Hand wheel for the diameter gauge of a winding machine. An operator turns it to raise or lower a sensor, then leaves it for the whole batch.

Datum: the upright screw's axis, at the top of the column that carries it.

- The screw is M10 with 1.5 mm pitch; the sensor's full range is 60 mm.
- Its top journal is 7.95 mm in diameter and ends 26 mm above the column. It has a flat 3.5 mm from the axis, from 2 to 12 mm above the column, and an M5 thread in its end for a screw with a 20 mm washer.
- An O-ring, 19 mm outside, stands out of the column and must rub on the wheel's underside. The wheel starts 0.2 mm above the column.
- Hand torque: up to 1.6 N m.
- A moving slide passes 52 mm from the axis.
- Thirty machines a year, one wheel in each.

Covering 60 mm at 1.5 mm a turn takes 40 turns, so the wheel must be easy both to grip and to spin. The rim is 65 mm across and 14 mm thick, which leaves 19.5 mm to the moving slide. At that radius, 1.6 N m needs about 50 N of the hand.

Twenty flutes, 1.5 mm deep, give grip. They also serve as a scale: one flute is 1.5 / 20 = 0.075 mm of height. An 8 mm hole, 25 mm from the axis, gives a fingertip a hold for the long way.

Under the rim is a hub of 28 mm. Its flat underside covers the 19 mm O-ring. It also lifts the rim 12 mm off the column, so a key can reach the M4 set screw in its side. That screw bears on the journal's flat, so the wheel can't slip round.

The wheel is turned from 6061-T6, with its 8 mm bore reamed for the journal; the flutes are milled afterwards.

CAD program (build123d, mm):

```python
"""Gauge wheel. The screw's axis stands at x = 84, y = -99.5, and the top of the column is at z = 247; z points up."""

from dataclasses import dataclass
from math import cos, radians, sin
from build123d import *

WAYS = {"+X": (1, 0, 0), "-X": (-1, 0, 0), "+Y": (0, 1, 0), "-Y": (0, -1, 0), "+Z": (0, 0, 1), "-Z": (0, 0, -1)}
CAP = "ISO4762"
GRUB = "ISO4026"
CUT = Mode.SUBTRACT


@dataclass
class Screws:
    """A set of like screws. way: where the shanks point; seat: the level of the heads' bearing face on that axis;
    spots: their places on the other two axes; grip: from the seat to the tapped piece; sunk: depth of the counterbore."""

    d: int
    length: int
    way: str
    seat: float
    spots: list
    grip: float
    sunk: float = 0
    kind: str = CAP


def mid(pair):
    return (pair[0] + pair[1]) / 2


def extent(pair):
    return pair[1] - pair[0]


def polar(radius, angle, centre=(0, 0)):
    return (centre[0] + radius * cos(radians(angle)), centre[1] + radius * sin(radians(angle)))


def bolt_circle(d, count, start=0, centre=(0, 0)):
    return [polar(d / 2, start + 360 * k / count, centre) for k in range(count)]


GAUGE_AT = (84, -99.5)
GAUGE_Z = (133, 247)
WHEEL_D, WHEEL_T, WHEEL_Z = 65, 14, (GAUGE_Z[1] + 0.2, GAUGE_Z[1] + 26)
WHEEL_FLUTES, WHEEL_FLUTE_D, WHEEL_FLUTE_DEPTH = 20, 8, 1.5
WHEEL_HUB_D = 28
WHEEL_GRUB = Screws(4, 10, "-X", GAUGE_AT[0] + WHEEL_HUB_D / 2 - 0.5, [(GAUGE_AT[1], GAUGE_Z[1] + 6)], 0, kind=GRUB)


def point(axis, level, spot=(0, 0)):
    """The point at level on an axis; spot is (y, z) for X, (x, z) for Y and (x, y) for Z."""
    u, v = spot
    return {"X": (level, u, v), "Y": (u, level, v), "Z": (u, v, level)}[axis]


def facing(way, origin=(0, 0, 0)):
    """A place whose z points that way."""
    return Location(Plane(origin, x_dir=(0, 1, 0) if way[1] == "X" else (1, 0, 0), z_dir=WAYS[way]))


def rounds(axis, d, levels, spots=((0, 0),), mode=Mode.ADD):
    with Locations(*[facing("+" + axis, point(axis, mid(levels), s)) for s in spots]):
        Cylinder(d / 2, abs(extent(levels)), mode=mode)


def bores(axis, d, levels, spots=((0, 0),)):
    rounds(axis, d, levels, spots, CUT)


def turned(axis, outline, spot=(0, 0), mode=Mode.ADD):
    """Revolves a closed outline of (diameter, level) about an axis through spot."""
    origin, along = point(axis, 0, spot), WAYS["+" + axis]
    with BuildSketch(Plane(origin, x_dir=along, z_dir=(1, 0, 0) if axis == "Y" else (0, 1, 0))) as half:
        Polygon(*[(level, d / 2) for d, level in outline], align=None)
    revolve(half.sketch, Axis(origin, along), mode=mode)


def stepped(axis, start, steps, spot=(0, 0), edge=0.5):
    """A shaft of (diameter, end level) steps, with both ends chamfered."""
    outline, level = [], start
    for d, end in steps:
        outline += [(d, level), (d, end)]
        level = end
    first, last = steps[0][0], steps[-1][0]
    turned(axis, [(0, start), (first - 2 * edge, start), (first, start + edge), *outline[1:-1], (last, level - edge), (last - 2 * edge, level), (0, level)], spot)


def depths(s, start, end):
    sign = 1 if s.way[0] == "+" else -1
    return (s.seat + sign * start, s.seat + sign * end)


def tap_grub(s, above=0):
    """Holes for set screws: tapped into the bore, and opened for the key over the length above."""
    bores(s.way[1], s.d, depths(s, -1, s.length + 1.5), s.spots)
    if above:
        bores(s.way[1], s.d + 0.2, depths(s, -above, -1), s.spots)


with BuildPart() as p:
    stepped("Z", WHEEL_Z[0], [(WHEEL_HUB_D, WHEEL_Z[1] - WHEEL_T), (WHEEL_D, WHEEL_Z[1])], GAUGE_AT)
    bores("Z", WHEEL_FLUTE_D, WHEEL_Z, bolt_circle(WHEEL_D + WHEEL_FLUTE_D - 2 * WHEEL_FLUTE_DEPTH, WHEEL_FLUTES, 180 / WHEEL_FLUTES, GAUGE_AT))
    bores("Z", 8, WHEEL_Z, [GAUGE_AT, polar(25, 126, GAUGE_AT)])
    tap_grub(WHEEL_GRUB)

result = p.part
```
